Design the piece that joins each end of a press's top beam to its upright. The beam pushes up with 53.5 kN per end, and the upright holds it down.

Datum: the upright's inner face, at the beam's mid-height. The upright is a channel, 90 wide, open away from the beam, with 10 mm outside corners and flanges 44 deep and 4 thick. Four M10 bolts go through its flanges, two from the front and two from the rear, 20 mm beyond the datum face and 20 mm above and below mid-height. It ends 43 mm above the datum.

The beam is a box 68 wide and 80 high, with 4 mm side walls, a 5 mm roof and a 6 mm floor. It will be cut to length to suit you. Customers bolt this joint up themselves, and the whole press should stay light. Make it for 6,000 pieces a year.

A U bent from 6 mm S355 wraps the upright. Its back is welded to the beam's end, and its two ears lap the flanges. It is 86 high, so it ends level with the upright.

Each bolt takes 53.5 / 4 = 13.4 kN, which bears on the ear at 223 MPa. Each ear carries 26.75 kN at 20 mm from the back, or 72 MPa in its own plane. The strip where ear turns into back is worse, an estimated 290 MPa, and has to be tested.

The inside is 90.8 wide. The 0.4 mm of play a side absorbs bending tolerance and coating, and the bolts draw the flanges against the ears. The 11 mm holes are drilled after bending, so both ears line up.

A 42 x 56 window in the back lies inside the box walls, clear of the welds, and saves 0.1 kg.

The model, in CadQuery:

```python
"""Beam bracket. A U whose ears lap the upright's flanges; origin at the middle of its back, on the face welded to the beam, so the datum is at x = 6."""

import cadquery as cq

UPRIGHT_D = 90
UPRIGHT_W = 44
HOLE_GAUGE = 20  # back of the web to the line of holes
BOLT_HOLE = 11  # ISO 273 clearance for M10
BRACKET_H, BRACKET_T, BRACKET_R = 86, 6, 9
BRACKET_PLAY = 0.4  # a side, for bending and coat; the bolts draw the upright's flanges up to the ears
WINDOW_H, WINDOW_W, WINDOW_R = 56, 42, 10  # lightens the bracket's back inside the beam
TOP_BOLT_PITCH = 40
BRACKET_W = UPRIGHT_D + 2 * (BRACKET_PLAY + BRACKET_T)


def u_section(width, legs, t, r, height):
    """A bent U with its back on x = 0 and its legs toward +x."""
    inside = (
        cq.Workplane("XY")
        .box(legs, width - 2 * t, height, centered=(False, True, True))
        .edges("|Z and <X")
        .fillet(r)
        .translate((t, 0, 0))
    )
    return (
        cq.Workplane("XY")
        .box(legs, width, height, centered=(False, True, True))
        .edges("|Z and <X")
        .fillet(r + t)
        .cut(inside)
    )


bolt_holes = (
    cq.Workplane("XZ")
    .pushPoints([(BRACKET_T + HOLE_GAUGE, z) for z in (-TOP_BOLT_PITCH / 2, TOP_BOLT_PITCH / 2)])
    .circle(BOLT_HOLE / 2)
    .extrude(UPRIGHT_D, both=True)
)
window = cq.Workplane("YZ").rect(WINDOW_W, WINDOW_H).extrude(BRACKET_T).edges("|X").fillet(WINDOW_R)

bracket = (
    u_section(BRACKET_W, UPRIGHT_W + BRACKET_T, BRACKET_T, BRACKET_R, BRACKET_H)
    .cut(bolt_holes)
    .cut(window)
)

result = bracket
```
